Design the link between a tilt motor and the camera tray that it swings, on a drone's camera mount. The far end of the tray runs in a bearing.

- The motor's turning face has four M3 threads on a 25 mm circle, at 45° to the vertical.
- The tray is a 25 mm tube, parallel to the tilt axis and 62 mm below it. A plug in its end has two M3 threads, 6 mm above and 6 mm below the tube's axis.
- Camera and tray weigh 1.8 kg. With the mount rolled 60°, up to 16 N acts along the tilt axis.
- Peak motor torque is 0.6 N·m.
- As the tray tilts, nothing may reach more than 90 mm from the tilt axis.
- Low mass; 50 a year.

Motor face and plug face are parallel, so a flat plate joins them, and laminate cut on a router needs no bending or tooling.

Sideways load governs, since it bends the plate across its thin direction. Even with the full 62 mm lever, 16 N gives 990 N·mm. At the window the plate is two strips about 10 mm wide; at 4 mm thick they see some 19 MPa. In its own plane, the motor's 0.6 N·m gives only about 1 MPa.

The outline follows the two joints: a 36 mm round head for the motor's screws and a 28 mm round foot for the plug, joined by tangent lines. The foot reaches 76 mm from the tilt axis, inside the 90 mm limit. Between them a slot of 28 × 11 mm saves mass along the middle, where bending in the plane is least. All six screw holes are 3.4 mm.

The model, in CadQuery:

```python
"""Drive upright."""

import math
import cadquery as cq

M3_CLEAR = 3.4
MOTOR_PCD = 25  # four M3 in the tilt motor's turning face
MOTOR_HOLES = [(MOTOR_PCD / 2 * math.cos(a), MOTOR_PCD / 2 * math.sin(a)) for a in map(math.radians, (45, 135, 225, 315))]
PLUG_HOLES = [(0, -6), (0, 6)]
UPRIGHT_T, TRAY_DROP, UPRIGHT_FOOT_D, UPRIGHT_HEAD_D = 4, 62, 28, (36, 22)


def upright(head_d):
    """The plan of a tray upright, with the tilt axis at the origin and the tray tube below it."""
    lean = math.asin((head_d - UPRIGHT_FOOT_D) / 2 / TRAY_DROP)
    top, foot = [(d / 2 * math.cos(lean), y - d / 2 * math.sin(lean)) for d, y in ((head_d, 0), (UPRIGHT_FOOT_D, -TRAY_DROP))]
    return (
        cq.Workplane("XY")
        .moveTo(*top)
        .threePointArc((0, head_d / 2), (-top[0], top[1]))
        .lineTo(-foot[0], foot[1])
        .threePointArc((0, -TRAY_DROP - UPRIGHT_FOOT_D / 2), foot)
        .close()
        .pushPoints([(0, -TRAY_DROP / 2 - 2)])
        .slot2D(28, 11, 90)
        .pushPoints([(x, y - TRAY_DROP) for x, y in PLUG_HOLES])
        .circle(M3_CLEAR / 2)
    )


def make_drive_upright():
    return (
        upright(UPRIGHT_HEAD_D[0])
        .extrude(UPRIGHT_T)
        .pushPoints(MOTOR_HOLES)
        .circle(M3_CLEAR / 2)
        .cutThruAll()
    )


result = make_drive_upright()
```
